The rear end of a small air cylinder needs a closure that also takes the air supply.

Measured in mm from the end of the tube:
- The tube is 14.29 inside and 15.88 outside. Its mouth is chamfered inside, to 14.89 over the last 0.8 mm. Its last 2 mm will be rolled inward by 0.5 to hold the closure.
- An O-ring, 11.5 × 1.5, seals inside the tube.
- The piston comes to 8.7 inside the tube's end and may overrun by 2.
- A #10-32 fitting with a gasket screws in from the rear, on the axis.
- Nothing may reach more than 17 behind the tube, or 14 from the axis, where stop collars pass.

Pressure is 10 bar at most, which pushes the closure out with 160 N. Quantity: 1,500 a year.

Everything is round and on one axis, so this is a turned part: 6061-T6, worked from both ends.

The plug is 14.25 mm across and 6.2 mm long, which leaves the piston 2.5 mm before contact. Next to the shoulder it has a 13.29 mm groove for the rolled tube end. Behind that lies the O-ring's groove, 11.9 mm across, which squeezes the 1.5 mm cord by about 20%. A 20 degree ramp at the tip helps the ring onto the plug and the plug into the tube. The ring then stands about 14.9 mm across, and the chamfer in the tube's mouth squeezes it in.

Outside the tube the cap is 7 mm long, with a 12.7 mm boss 3 mm longer. The boss gives the fitting's gasket a flat face and the port its depth: 5.5 mm of #10-32 thread, with drill room beyond. A 2.5 mm hole carries the air on through the plug. The whole ends 10 mm behind the tube.

The model, in OpenSCAD:

```openscad
// Cylinder cap. The tube's shoulder is z = 0; the rear port, 10-32, opens to +z.

$fn = 96;

INCH = 25.4;
EDGE = 0.4;  // chamfer on corners
MOUTH = 0.3;  // chamfer at the mouths of small holes
LEAD_IN = 0.5;  // chamfer on the cap's outer rear edge
UNF_10_D = 4.8;
UNF_10_DRILL = 4.05;
TAP_ROOM = 2.4;  // drilled depth beyond a blind thread
BORE = 9 / 16 * INCH;
CYLINDER_D = 5 / 8 * INCH;
CAP_L = 7;
CAP_BOSS_D = 1 / 2 * INCH;  // round the rear port
CAP_BOSS_L = 3;
SPIGOT_D = 14.25;
SPIGOT_L = 6.2;
RAMP_L = 0.8;  // 20 degree lead-in wherever a seal passes
RAMP_H = 0.3;
ROLL_DEPTH = 0.5;  // the groove that each tube end is rolled into
ROLL_FLAT = 1.1;
ROLL_L = 2;
O_GROOVE_AT = 2.8;
O_GROOVE_W = 2.1;
O_GROOVE_D = 11.9;
PORT_THREAD_L = 5.5;
PORT_WAY_D = 2.5;
eps = 0.01;

// A round piece, revolved from its half section: corners as [diameter, z].
module turned(corners) {
    rotate_extrude()
        polygon([for (c = corners) [c[0] / 2, c[1]]]);
}

// A hole with a chamfered mouth, down from z = 0.
module hole(d, depth, mouth = MOUTH) {
    translate([0, 0, -depth])
        cylinder(d = d, h = depth + eps);
    if (mouth > 0)
        translate([0, 0, -mouth])
            cylinder(r1 = d / 2, r2 = d / 2 + mouth + eps, h = mouth + eps);
}

module tapped_hole(d, drill, length) {
    hole(d, length);
    hole(drill, length + TAP_ROOM, mouth = 0);
}

// The plug that the tube is rolled onto, down from the shoulder at z = 0.
module spigot() {
    root_d = BORE - 2 * ROLL_DEPTH;
    turned([
        [0, eps], [root_d, eps], [root_d, -ROLL_FLAT], [SPIGOT_D, -ROLL_L],
        [SPIGOT_D, -O_GROOVE_AT], [O_GROOVE_D, -O_GROOVE_AT],
        [O_GROOVE_D, -O_GROOVE_AT - O_GROOVE_W], [SPIGOT_D, -O_GROOVE_AT - O_GROOVE_W],
        [SPIGOT_D, -SPIGOT_L + RAMP_L], [SPIGOT_D - 2 * RAMP_H, -SPIGOT_L], [0, -SPIGOT_L]
    ]);
}

end = CAP_L + CAP_BOSS_L;

module cap() {
    difference() {
        union() {
            turned([
                [0, 0], [CYLINDER_D, 0], [CYLINDER_D, CAP_L - LEAD_IN],
                [CYLINDER_D - 2 * LEAD_IN, CAP_L], [CAP_BOSS_D, CAP_L],
                [CAP_BOSS_D, end - EDGE], [CAP_BOSS_D - 2 * EDGE, end], [0, end]
            ]);
            spigot();
        }
        translate([0, 0, end]) {
            tapped_hole(UNF_10_D, UNF_10_DRILL, PORT_THREAD_L);
            hole(PORT_WAY_D, end + SPIGOT_L + eps, mouth = 0);
        }
    }
}

cap();
```
